A camera head turns on two 6005 ball bearings round a fixed 25 mm spindle. A locknut clamps everything on that spindle, and its force must not pass through the balls. Please design what goes between the two inner rings.

Measured up from the spindle's shoulder, the lower bearing fills 0 to 12 and the upper one 37 to 49. The turning hub around them has a 42 mm bore between its bearing seats. The distance between those seats varies a little from hub to hub. The inner rings' end faces reach out to about 32 mm diameter. The nut is tightened to 25 N m on M25 × 1.5, which gives about 5 kN. It's greased and sealed in, but condensation is possible. One per robot, 100 a year.

The length decides whether this works. If the sleeve is shorter than the hub's own spacing, the nut loads the balls; if longer, the outer rings can't both seat. So it is nominally 25 mm, and each one is faced in a collet to its measured hub within 0.02.

It is turned from 303 stainless bar, which machines easily and won't rust on the spindle. The 25.1 mm bore slides over the shaft. The outside is 30 mm, so it bears on the inner rings only and stays 6 mm clear of the turning hub.

The inner rings' corners are rounded by up to 1 mm at the bore, and the sleeve has 0.3 mm chamfers. That leaves contact from 27 to 29.4 mm diameter, about 106 mm² at each end. 5,000 / 106 = 47 N/mm², so it hardly shortens under the nut.

The part in OpenSCAD (millimetres):

```openscad
// Bearing spacer. Faced to the measured length between the pan hub's shoulders, within 0.02, so that the locknut's force passes no ball.
// Its z = 0 is its own lower end, 12 above the spindle's shoulder.

$fn = 96;

SHAFT_D = 25;
BEARING_6005 = [25, 47, 12];
PEDESTAL_TOP = 589;
TILT_Z = 760;
PAN_BEARING_Z = 24;
BEARING_SPACER_D = 30;
HEAD_BOTTOM = -110;
FLOOR_T = 12;
FLOOR_TOP = HEAD_BOTTOM + FLOOR_T;

PAN_FLOOR = TILT_Z + FLOOR_TOP - PEDESTAL_TOP;
BEARING_SPACER_L = PAN_FLOOR - PAN_BEARING_Z - 2 * BEARING_6005[2];

// A tube on z = 0 with a chamfer on each outer edge and at each mouth of its bore.
module spacer(d, bore, length, lead_in) {
    rotate_extrude()
        polygon([
            [d / 2 - lead_in, 0],
            [d / 2, lead_in],
            [d / 2, length - lead_in],
            [d / 2 - lead_in, length],
            [bore / 2 + lead_in, length],
            [bore / 2, length - lead_in],
            [bore / 2, lead_in],
            [bore / 2 + lead_in, 0]
        ]);
}

spacer(BEARING_SPACER_D, SHAFT_D + 0.1, BEARING_SPACER_L, lead_in = 0.3);
```
